I need the cover that closes the servo bay under the right wing and also holds the servo, so both come out together. Sixty a year, outdoors, -15 to 45 °C.

Datum: the centre of the servo's output face; x outboard, y aft, z up. The cover seats at z = -15.8 on a frame 79.8 x 64 with 4 mm corners, centred on x = -10, y = 10, which fills the skin's opening and stands 0.6 to 3.3 mm out below the skin. The frame above has M3 inserts at x = -45.4 and 25.4, y = -15 and 35. Inside it, x = -40.9 to 20.9 and y = -20.5 to 40.5 are free, 30 mm high.

The servo lies on its side, with its case inboard of the output. The case takes up x = -38 to 0, y = -10 to 30 and z = -10 to 10. The inboard faces of its 8 mm wide ears are at x = -9, with holes for 2.9 mm tapping screws at y = -14 and 34, z = ±5. Its arm, 7 wide and 26 long, occupies x = 4 to 7, points down and swings 29 degrees each way. At stall it pulls 115 N.

One piece has to close the skin and carry the servo, so I sinter it in PA12 and paint it. The posts then grow straight from the plate, without tooling.

The plate is 79.8 x 64 mm, the same outline as the frame that it seats on, and 1.5 mm thick at the rim where it seats. Four 3.4 mm holes meet the frame's inserts.

Two posts, 9 x 7.4 mm and 22.3 mm high, back the servo's ears. Each has two 2.32 mm holes, in which the tapping screws cut their own thread. At stall each post takes about 58 N at 13.3 mm above its foot, or 771 N mm. Over a section modulus of 82 mm³ that is 9.4 MPa. The pull also lies outboard of the ears, which can double it; this nylon breaks near 45 MPa.

Under the posts 1.5 mm of nylon is too weak. With the pull 15.8 mm above it, each post puts 916 N mm into such a plate: even a strip 30 mm wide has a section modulus of only 11 mm³ and sees about 81 MPa. So inside the frame a pad thickens the plate by 2.5 mm inward, to 4 mm, over x = -40.4 to 20.4 and y = -20 to 40, with the arm's slot cut through. The same strip then has 80 mm³ for the 771 N mm and sees about 9.6 MPa, or 19 if doubled. The pad clears the frame by 0.5 mm all round, leaves 3.3 mm under the servo's case and adds about 8 g.

The arm passes through a slot 6 mm wide and 34 mm long. At full swing the arm's edge reaches about 14 mm from the centre at plate level, and the slot reaches 17. Across its thickness the arm has 1.5 mm on each side.

The part in CadQuery (millimetres):

```python
"""Right aileron servo cover, drawn in the wing's frame: the brief's datum lies at x = 1120, y = 138, z = 8, and the axes run the same way."""

import cadquery as cq

SEAM = 0.3  # gap between each post and the servo's case
LENGTH, OUTPUT, EAR, SCREW, HOLES = 40, 10, 8, 2.9, (-5, 5)
X, Y, Z = 1120, 138, 8
COVER_X, COVER_Y, COVER_Z = (1070.1, 1149.9), (116, 180), -7.8
COVER = 1.5
PAD = 2.5  # thickens the plate under the posts, inside the frame
PAD_GAP = 0.5  # between the pad and the frame
COVER_RIM = 9
ARM_OUT = 4
ARM = 3


def cover_screws():
    (x0, x1), (y0, y1) = COVER_X, COVER_Y
    return [(x, y) for x in (x0 + COVER_RIM / 2, x1 - COVER_RIM / 2) for y in (y0 + 7, y1 - 7)]


def ear_holes():
    """Along the servo, from its output."""
    return -OUTPUT - EAR / 2, LENGTH - OUTPUT + EAR / 2


def servo_plate():
    (x0, x1), (y0, y1) = COVER_X, COVER_Y
    return (
        cq.Workplane("XY", origin=(sum(COVER_X) / 2, sum(COVER_Y) / 2, COVER_Z))
        .rect(x1 - x0, y1 - y0)
        .extrude(-COVER)
        .edges("|Z")
        .fillet(4)
    )


def servo_cover():
    """Carries the servo by its ears; the arm stands through the slot."""
    ears = X - 9
    (x0, x1), (y0, y1) = COVER_X, COVER_Y
    top = cq.Workplane("XY", origin=(0, 0, COVER_Z))

    pad = (
        top.center(sum(COVER_X) / 2, sum(COVER_Y) / 2)
        .rect(x1 - x0 - 2 * (COVER_RIM + PAD_GAP), y1 - y0 - 2 * (1.5 + PAD_GAP))
        .extrude(PAD)
    )
    posts = (
        cq.Workplane("XY", origin=(0, 0, COVER_Z))
        .pushPoints([(ears - 4.5, Y + y) for y in ear_holes()])
        .rect(9, EAR - 2 * SEAM)
        .extrude(Z + HOLES[-1] + 4 - COVER_Z)
    )
    pilots = (
        cq.Workplane("YZ", origin=(ears, 0, 0))
        .pushPoints([(Y + y, Z + z) for y in ear_holes() for z in HOLES])
        .circle(0.8 * SCREW / 2)
        .extrude(-9)
    )
    slot = (
        cq.Workplane("XY", origin=(X + ARM_OUT + ARM / 2, Y, COVER_Z - 5))
        .rect(ARM + 3, 26 + Z)
        .extrude(5 + PAD)
    )
    screws = (
        cq.Workplane("XY", origin=(0, 0, COVER_Z))
        .pushPoints(cover_screws())
        .circle(3.4 / 2)
        .extrude(-COVER)
    )
    return servo_plate().union(pad).union(posts).cut(pilots).cut(slot).cut(screws)


result = servo_cover()
```
